Each clamping jaw of a carton gripper slides on two ball carriages. This part joins them and carries the rest of the jaw. Datum: its middle, x across the gripper, y along the stroke.

Above, at x = ±360, are the carriages, 44 mm in x and 76 in y, with M5 threads at ±16, ±18 from their centres. Also above, at x = 90, a lug from the air cylinder is held by two M8 screws at ±12 in x, on a line 25 mm off the middle toward −y. Below, at x = ±320, hang two arms, each on two M8 screws at y = ±16.

The cylinder pulls with 630 N. The carton's push on the arms comes back as a twist of 125 N·m at each arm. The gripper has two jaws and we build 400 grippers a year. Weight counts.

All neighbours bolt flat to the top or bottom, so a flat bar with holes is enough: 70 × 12 mm in 6061-T6, sawn to 764 mm, which ends flush with the carriages' outer sides.

The twist matters most. It runs only from each arm to the carriage 40 mm away, which is why the bar can stay thin. At the arm's screw holes 52 mm of width is left, and 125 N·m gives roughly 60 MPa there. The 70 mm width also keeps 5.5 mm of metal outside the lug's holes.

Every hole is plain: 5.5 mm for the carriages and 9 mm for arms and lug. The threads sit in the neighbours, so 12 mm of thickness is no limit on them. Holes and broken edges are made on the mill in one go, and the bar is left bare.

The model, in CadQuery:

```python
"""Tie bar. The origin is the middle of its underside, and z points up to the carriages."""

import cadquery as cq

CLEARANCE = {3: 3.4, 4: 4.5, 5: 5.5, 6: 6.6, 8: 9, 10: 11, 12: 13.5, 16: 17.5, 20: 22, 24: 26}
FRAME_X = 360
TIE_BAR = (764, 70, 12)
ARM_X = 320
LUG = (44, 20, 50)
CYLINDER_AT = (90, -115)


def grid(xs, ys):
    return [(x, y) for x in xs for y in ys]


def both(v):
    return -v, v


CARRIAGE_SCREWS = grid(both(16), both(18))
ARM_TOP_SCREWS, LUG_SCREWS = grid([0], both(16)), grid(both(12), [0])


def moved(spots, xs, ys=(0,)):
    return [(x + u, y + v) for u in xs for v in ys for x, y in spots]


LUG_Y = (LUG[1] - TIE_BAR[1]) / 2

result = (
    cq.Workplane("XY")
    .box(*TIE_BAR, centered=(True, True, False))
    # Carriage screws
    .faces(">Z")
    .workplane(origin=(0, 0, TIE_BAR[2]))
    .pushPoints(moved(CARRIAGE_SCREWS, both(FRAME_X)))
    .hole(CLEARANCE[5])
    # Arm and lug screws
    .faces(">Z")
    .workplane(origin=(0, 0, TIE_BAR[2]))
    .pushPoints(moved(ARM_TOP_SCREWS, both(ARM_X)) + moved(LUG_SCREWS, [CYLINDER_AT[0]], [LUG_Y]))
    .hole(CLEARANCE[8])
)
```
